- One of two rails that carry a serving robot's lower tray on its side brackets.
- Distances run forward from the rear bracket screw.
- The bracket's flange is 2.66 mm thick and lies under the rail. It ends 145 mm forward. Its M4 × 10 screws come up at 0 and 130 mm.
- The tray's floor is 2.8 mm thick and lies on the rail. Its M4 × 10 screws come down at 40 and 222 mm. The flat floor runs from −51 to 275 mm.
- The space between flange and tray is 12.7 mm high.
- Load: 49 N on each rail from the food. At worst someone leans on the tray's front edge, with 140 N on each rail at 302 mm; beyond that even the empty robot tips.
- Low mass matters, as the tray hangs far forward.
- Spilled drinks. 600 a year.

The rail reaches past the bracket to hold the tray's front, so it is a short cantilever. A 12.7 mm square bar of 6061-T6 fills the height between flange and tray. It is sawn to 256 mm, then drilled and tapped, and needs no other work.

All four M4 holes are tapped right through, so screws can enter from either side: the bracket's from below, the tray's from above. Each still has about 7 mm of thread. No two share a hole, so the tray comes off while the rail stays on its bracket.

The weakest section is at the front bracket screw, where the hole leaves 8.7 mm of width and a modulus of 234 mm³. Someone leaning on the edge gives 140 N × 172 mm = 24 N m there, or 103 MPa, well under half of the alloy's yield. The bar weighs 0.11 kg. It runs from 20 mm behind the rear bracket screw to 14 mm past the front tray screw, all under the flat floor.

CAD program (CadQuery, mm):

```python
"""Tray rail.

x runs to the rear from the bar's middle, so the rear bracket screw is at x = 108; z runs up from the bracket's flange.
The y values below are the robot's own, and fall toward its front.
"""

import cadquery as cq

BAR_W = 12.7
BAR_T = 12.7
LOWER_Y = (-280, -462)
RAIL_Y = (-220, -476)
RAIL_SCREW_Y = (-240, -370)


def flat_bar(length, tapped, thread=4, width=BAR_W):
    """A flat bar along x, tapped through; the tray bars take the brackets' screws from below and the tray's from above."""
    return (
        cq.Workplane("XY")
        .box(length, width, BAR_T, centered=(True, True, False))
        .faces(">Z")
        .workplane(origin=(0, 0, BAR_T))
        .pushPoints([(x, 0) for x in tapped])
        .hole(thread)
    )


RAIL_MIDDLE = sum(RAIL_Y) / 2
TRAY_RAIL = RAIL_Y[0] - RAIL_Y[1], [y - RAIL_MIDDLE for y in (*RAIL_SCREW_Y, *LOWER_Y)]

result = flat_bar(*TRAY_RAIL)
```
